Below the grip of a folding pruning saw, this piece shields the knuckles and covers the teeth of the folded blade. Taking the blade's pivot as datum, in the middle plane with x rearward and y up, it fits from below into the handle's groove, 9.4 mm wide at y = 0 and closing upward by half a degree a side, and is held by two 3.5 x 12 mm screws from the far side at (58, 24) and (203, 36.5), while the hand needs 115 x 30 mm under a grip whose lowest line is at y = 35 in the middle. The blade, 1.2 mm thick, swings up into it until its tooth points lie on an arc of 589.6 mm radius about (171, 585), from x = 55 to 236, with a toothless land at y = -1.8 behind them; a load of 200 N pushes down at x = 110, sawdust and water must escape, and 100,000 are made yearly.

I make it a closed ring in PA6-GF30, injection moulded. Its top bar hides in the handle's groove with 0.15 mm of play a side, and its lower bar is the sheath. A lug at each end takes a screw in a 2.8 mm pilot hole. The front screw carries 200 x 93/145 = 128 N. Small pads on the lugs' far side keep the ring central when the screws pull.

The blade's slot is 3 mm wide, which leaves 0.9 mm beside the blade and walls of about 3 mm. Its roof lies 0.8 mm above the tooth points. A step at the rear meets the toothless land, so the folded blade rests there and the points touch nothing.

Two windows, 41 x 5 mm, let sawdust and water out. A whole finger does not fit through, but the teeth lie only about 4 mm in, so a fingertip's reach is to be tested. Pockets at both ends core out the thick corners, and the outer edges are rounded by 1.1 mm for the hand.

The model, in FreeCAD:

```python
"""Guard."""

import math

import FreeCAD as App
import Part
from FreeCAD import Vector

TOOTH_PITCH = 3.6
TOOTH_H = 5.4
TEETH = 52
EDGE_CENTRE, GULLET_R, FIRST_GULLET = (171, 585), 595, -101.45
TIP_LAND = -1.8
HILT_W = 24
SLOT_HALF, SLIDE_DRAFT, DRAFT = 4.7, 0.5, 1.5  # the groove under the handle
GUARD = [(37, 6, 1.4), (46, -2.2, 24), (144, -20.2, 660), (247.5, -13.4, 11), (247.9, 27, 20), (245.7, 32.8, 1.5), (239.8, 32.8, 2), (230.3, 26.2, 2), (218, 26.2, 8),
         (211, 32, 8), (148, 47.5, 200), (62, 20.5, 0), (40.3, 15, 1.5), (40, 8, 0.5)]  # its top lies in the handle's groove, its sharp corner inside a lug
HAND_HOLE = [(80.5, 21.8, 2), (148, 42.7, 195), (209, 27.8, 7), (209, -1.4, 13), (150, -2.2, 700), (83.5, 4.2, 16)]
REAR_HOLE = [(213.5, 0.6, 1.8), (216, 4.6, 1.5), (224, 5.4, 30), (241, 12.5, 3.3), (241, 2, 4)]
WINDOWS, WINDOW_L, WINDOW_W = [((72.4, 1.6), -9.4), ((219, -6.4), 2.5)], 41, 5
GUARD_EDGE = 1.1
GUARD_PLAY = 0.15  # a side, in the handle's groove
LUGS, LUG_PAD, LUG_PILOT = [(58, 24), (203, 36.5)], 5.6, 2.8  # the guard's screws go in from the far side
LUG = [(-5, -7, 0), (5, -7, 0), (4, 4.2, 2.5), (-4, 4.2, 2.5)]
MARKS, MARK_D = [(98, -3.8), (193.5, -8.8)], 3.6  # ejector marks
GROOVE_W, TOOTH_GAP, GROOVE_END = 3, 0.8, 244.5
CORE_OUTS = [[(44, 0), (44.5, 13), (53, 15.5), (56, 19), (61, 19), (64, 18), (77.5, 21.5), (79.5, 12), (83.5, 5), (90, 1), (90.5, -5)],
             [(200, -8), (200.5, -3.5), (206, -0.5), (209.3, 4.5), (209.8, -8)]]
BUTT_POCKET = [(208.3, 45), (208.8, 30.5), (211.7, 25), (212.2, 1.2), (238, 2.6), (241, 1), (243.7, 1), (244.2, 45)]  # drains into the rear hole
FAR = 100  # beyond any piece
GROOVE_WALL, POCKET_WALL = (App.Placement(Vector(0, 0, SLOT_HALF), App.Rotation(Vector(1, 0, 0), way * SLIDE_DRAFT)) for way in (-1, 1))
GUARD_FACE = GROOVE_WALL * App.Placement(Vector(0, 0, -GUARD_PLAY), App.Rotation())


def polar(r, angle, centre=(0, 0)):
    a = math.radians(angle)
    return Vector(centre[0] + r * math.cos(a), centre[1] + r * math.sin(a), 0)


def rounded(rows, z=0, inset=0):
    """An outline from rows of x, y and corner radius, its sides moved to their left by the inset."""
    points = [Vector(x, y, z) for x, y, _ in rows]
    corners = []
    for i, (corner, row) in enumerate(zip(points, rows)):
        r = row[2]
        before = (corner - points[i - 1]).normalize()
        after = (points[(i + 1) % len(points)] - corner).normalize()
        left_before = Vector(-before.y, before.x, 0)
        left_after = Vector(-after.y, after.x, 0)
        middle = left_before + left_after
        mitre = middle * (1 / (1 + left_before.dot(left_after)))
        if r == 0:
            corners.append([corner + mitre * inset])
            continue
        turn = math.copysign(1, before.cross(after).z)
        centre = corner + mitre * (turn * r)
        reach = turn * r - inset
        middle.normalize()
        corners.append([centre - way * reach for way in (left_before, middle, left_after)])

    edges = []
    end = corners[-1][-1]
    for corner in corners:
        edges.append(Part.LineSegment(end, corner[0]).toShape())
        if len(corner) == 3:
            edges.append(Part.Arc(*corner).toShape())
        end = corner[-1]
    return Part.Wire(edges)


def drafted(rows, height):
    """A prism that narrows upward by the draft if its rows run anticlockwise, or widens if they run clockwise."""
    base = rounded(rows)
    top = rounded(rows, height, height * math.tan(math.radians(DRAFT)))
    return Part.makeLoft([base, top], True, True)


def slot(length, width, z):
    r = width / 2
    x = length / 2 - r
    return Part.Wire([
        Part.LineSegment(Vector(-x, r, z), Vector(x, r, z)).toShape(),
        Part.Arc(Vector(x, r, z), Vector(x + r, 0, z), Vector(x, -r, z)).toShape(),
        Part.LineSegment(Vector(x, -r, z), Vector(-x, -r, z)).toShape(),
        Part.Arc(Vector(-x, -r, z), Vector(-x - r, 0, z), Vector(-x, r, z)).toShape(),
    ])


def beyond(wall):
    """A block that fills the space above a wall."""
    block = Part.makeBox(6 * FAR, 6 * FAR, FAR, Vector(-3 * FAR, -3 * FAR, 0))
    block.Placement = wall
    return block


def slab(outline, wall):
    """What a slide leaves: the outline, as thick as from the middle plane to its drafted wall."""
    return Part.Face(outline).extrude(Vector(0, 0, HILT_W)).cut(beyond(wall))


def polygon(points):
    return Part.makePolygon([Vector(x, y, 0) for x, y in points + points[:1]])


def tooth_point(k, height=0):
    return polar(GULLET_R - height, FIRST_GULLET + math.degrees(k * TOOTH_PITCH / GULLET_R), EDGE_CENTRE)


def tip_land():
    """Where the land behind the last tooth begins."""
    return Vector(tooth_point(TEETH).x + 0.8, TIP_LAND, 0)


def blade_groove():
    wall = GROOVE_WALL * App.Placement(Vector(0, 0, GROOVE_W / 2 - SLOT_HALF), App.Rotation())
    roof = [tooth_point(k, TOOTH_H + TOOTH_GAP) for k in (-6, TEETH / 2, TEETH - 0.1)]
    sides = Part.makePolygon([
        roof[2],
        tip_land(),
        Vector(GROOVE_END, TIP_LAND, 0),
        Vector(GROOVE_END + 1.5, -FAR, 0),
        Vector(roof[0].x - 1.5, -FAR, 0),
        roof[0],
    ])
    outline = Part.Wire([Part.Arc(*roof).toShape()] + sides.Edges)
    groove = slab(outline, wall)
    for points in CORE_OUTS:
        groove = groove.fuse(slab(polygon(points), wall))
    return groove.removeSplitter()


def butt_pocket():
    wall = POCKET_WALL * App.Placement(Vector(0, 0, GROOVE_W / 2 - SLOT_HALF + 0.2), App.Rotation())
    return slab(polygon(BUTT_POCKET), wall)


def make_guard():
    height = SLOT_HALF + 0.3
    plate = drafted(GUARD, height)
    for x, y in LUGS:
        plate = plate.fuse(drafted(LUG, height).translated(Vector(x, y, 0)))
    plate = plate.removeSplitter()
    for hole in (HAND_HOLE, REAR_HOLE):
        plate = plate.cut(drafted(hole, height))
    widening = 2 * height * math.tan(math.radians(DRAFT))
    for (x, y), slope in WINDOWS:
        window = Part.makeLoft([
            slot(WINDOW_L, WINDOW_W, 0),
            slot(WINDOW_L + widening, WINDOW_W + widening, height),
        ], True, True)
        window.Placement = App.Placement(Vector(x, y, 0), App.Rotation(Vector(0, 0, 1), slope))
        plate = plate.cut(window)
    top = max(plate.Faces, key=lambda face: face.CenterOfMass.z)
    plate = plate.makeFillet(GUARD_EDGE, top.Edges)
    for x, y in MARKS:
        plate = plate.cut(Part.makeCylinder(MARK_D / 2, 0.3, Vector(x, y, height - 0.15)))

    # its faces lean as the walls of the handle's groove do
    plate.Placement = GUARD_FACE * App.Placement(Vector(0, 0, -height), App.Rotation())
    half = plate.common(beyond(App.Placement())).cut(blade_groove()).cut(butt_pocket())
    guard = half.fuse(half.mirror(Vector(0, 0, 0), Vector(0, 0, 1))).removeSplitter()

    # on the far side, they keep the screwed guard in the middle
    for x, y in LUGS:
        pad = slab(Part.Wire(Part.makeCircle(LUG_PAD / 2, Vector(x, y, 0))), GROOVE_WALL)
        guard = guard.fuse(pad.mirror(Vector(0, 0, 0), Vector(0, 0, 1)))
    for x, y in LUGS:
        guard = guard.cut(Part.makeCylinder(LUG_PILOT / 2, 2 * HILT_W, Vector(x, y, -HILT_W)))
    return guard.removeSplitter()


result = make_guard()
Part.show(result)
```
